- Round lid on the plastic covers of a robot arm. On two of the three covers it hides a brake-release button, so in an emergency a bare hand must get it off, without a tool.
- It must go back on many times and never fall off as the arm swings.
- Datum: the cover's flat outer face, z = 0. The hole in it is Ø49 and the wall round it 3.7 mm thick. Behind the wall there is free room to Ø51.4 for another 2.5 mm.
- It may stand up to 4 mm proud and be up to Ø60.
- Coolant splashes and dust must stay out.
- 450 a year, with no money for a mould.

Without a mould, sintered PA12 is the natural choice: it is tough enough for snap hooks and allows undercuts. The cap is painted.

It is a disc of Ø58, 3 mm high, with a bevelled edge. Three spigot arcs, 0.1 mm smaller in radius than the hole, centre it. Between them three hooks, 0.8 mm thick, catch 0.45 mm behind the wall. A moat under the disc lengthens them to about 5.1 mm, so snapping in strains them by 1.5 × 0.8 × 0.45 / 5.1² = 2 %.

The hooks' backs are 45° ramps, not square steps, so a pull releases them. A notch 8 mm wide and 0.5 high under the rim, in line with one hook, takes a fingernail.

The same moat holds a foam bead, squeezed to 1.4 mm, which seals the hole and keeps the hooks taut. A shallow ring groove marks the face.

CAD program (CadQuery, mm):

```python
"""Cap 58. A bevelled disc with a ring groove; three spigot arcs centre it, and three hooks between them snap behind the cover's wall.
Their backs are ramps, so a fingernail prises it off the brake's release button."""

import cadquery as cq

CAP_HEIGHT = 3
CAP_BEVEL = 3
CAP_LEDGE, CAP_GRIP, CAP_BARB, CAP_SKIN, CAP_SPIGOT, CAP_PLAY, CAP_BEAD = 4.5, 3.7, 0.6, 1.6, 3, 0.1, 2
PRY_W, PRY_DEPTH, PRY_H = 8, 1.2, 0.5  # under a cap's rim, at one hook
LARGE_CAP_R = 29


def turned(points, arc=360, start=0):
    """A half section (r, z) revolved about z, from the angle start."""
    return (
        cq.Workplane("XZ")
        .polyline(points)
        .close()
        .revolve(arc, (0, 0, 0), (0, 1, 0))
        .rotate((0, 0, 0), (0, 0, 1), start)
    )


def spaced(count):
    return [k * 360 / count for k in range(count)]


def notch(r, width, height):
    """From the radius r out through a round piece's rim."""
    return (
        cq.Workplane("XY")
        .box(30, width, height, centered=(False, True, False))
        .edges("|Z")
        .fillet(1)
        .translate((r, 0, 0))
    )


r = LARGE_CAP_R

spigot, floor, catch = r - CAP_LEDGE - CAP_PLAY, CAP_HEIGHT - CAP_SKIN, -CAP_GRIP
hook, groove = spigot - 0.05, round(0.62 * r)
root = catch + r - CAP_LEDGE - hook

cap = turned([
    (0, 0), (hook - 2.5, 0), (hook - 2.5, floor),
    (spigot + CAP_BEAD + 0.4, floor), (spigot + CAP_BEAD + 0.4, 0),
    (r, 0), (r, 1), (r - CAP_BEVEL, CAP_HEIGHT),
    (groove + 0.6, CAP_HEIGHT), (groove, CAP_HEIGHT - 0.5), (groove - 0.6, CAP_HEIGHT),
    (0, CAP_HEIGHT),
])
arm = [
    (hook - 0.8, CAP_HEIGHT - 1), (hook, CAP_HEIGHT - 1), (hook, root),
    (hook + CAP_BARB, root - CAP_BARB), (hook + CAP_BARB, catch - 0.7),
    (hook - 0.1, catch - 2), (hook - 0.8, catch - 2),
]
arc = [
    (hook - 2.8, CAP_HEIGHT - 1), (spigot, CAP_HEIGHT - 1),
    (spigot, -CAP_SPIGOT + 0.6), (spigot - 0.6, -CAP_SPIGOT),
    (hook - 2.8, -CAP_SPIGOT),
]
for angle in spaced(3):
    cap = cap.union(turned(arm, 16, angle - 8))
    cap = cap.union(turned(arc, 98, angle + 11))
cap = cap.cut(notch(r - PRY_DEPTH, PRY_W, PRY_H))

result = cap
```
